- Two are needed a year, one on top of each coil spring in a robot's suspension.
- Datum: the stud's axis and the underside of the adjusting nut.
- The stud is M12, and the part must slide along it as the nut is turned.
- The nut measures 18 mm across flats and bears on the part's upper side.
- The spring below is 34 mm outside and 28 mm inside, of 3 mm wire. Its top coil must stay centred on the stud.
- Load: 69 N at rest and up to 86 N, always pressing upward.
- The air is saturated with water, and nobody will grease the stud.

A flange under the nut and a spigot inside the coil are all this needs. Acetal slides on a stainless thread without grease, doesn't rust and hardly swells in damp; nylon would soak up water, swell and soften under the load.

The piece is turned from rod. The flange is 36 mm across, 1 mm beyond the spring all round, and 4 mm thick. The spigot is 27 mm across, which leaves 0.5 mm all round inside the coil. It reaches 8 mm down, past more than two wires, and its end is chamfered so that the spring finds it. The bore of 12.5 mm runs freely over the thread.

The nut's chamfers leave it a bearing ring from 13 to 16.6 mm across, about 84 mm², so 86 N makes 1.0 MPa. That is low enough for a plastic under constant load.

The part in OpenSCAD (millimetres):

```openscad
// Spring seat. Slides on its stud, under two nuts that set the spring and lock each other.
// Drawn upside down: z = 0 is the face under the nut, and z points down the stud.

$fn = 96;

SPRING_D = 34;
SPRING_WIRE = 3;
SPRING_SEAT_T = 4;
SPRING_SEAT_L = 12;
STUD_D = 12;

SPRING_SEAT_D = SPRING_D + 2;
SPRING_SPIGOT_R = SPRING_D / 2 - SPRING_WIRE - 0.5;
SPRING_SEAT_BORE = STUD_D + 0.5;

// The half section (radius, z) of a round piece.
SPRING_SEAT = [
    [SPRING_SEAT_D / 2, 0],
    [SPRING_SEAT_D / 2, SPRING_SEAT_T],
    [SPRING_SPIGOT_R, SPRING_SEAT_T],
    [SPRING_SPIGOT_R, SPRING_SEAT_L - 1],
    [SPRING_SPIGOT_R - 1, SPRING_SEAT_L]
];

module turned(outside, bore_d, length) {
    rotate_extrude()
        polygon(concat([[bore_d / 2, 0]], outside, [[bore_d / 2, length]]));
}

turned(SPRING_SEAT, SPRING_SEAT_BORE, SPRING_SEAT_L);
```
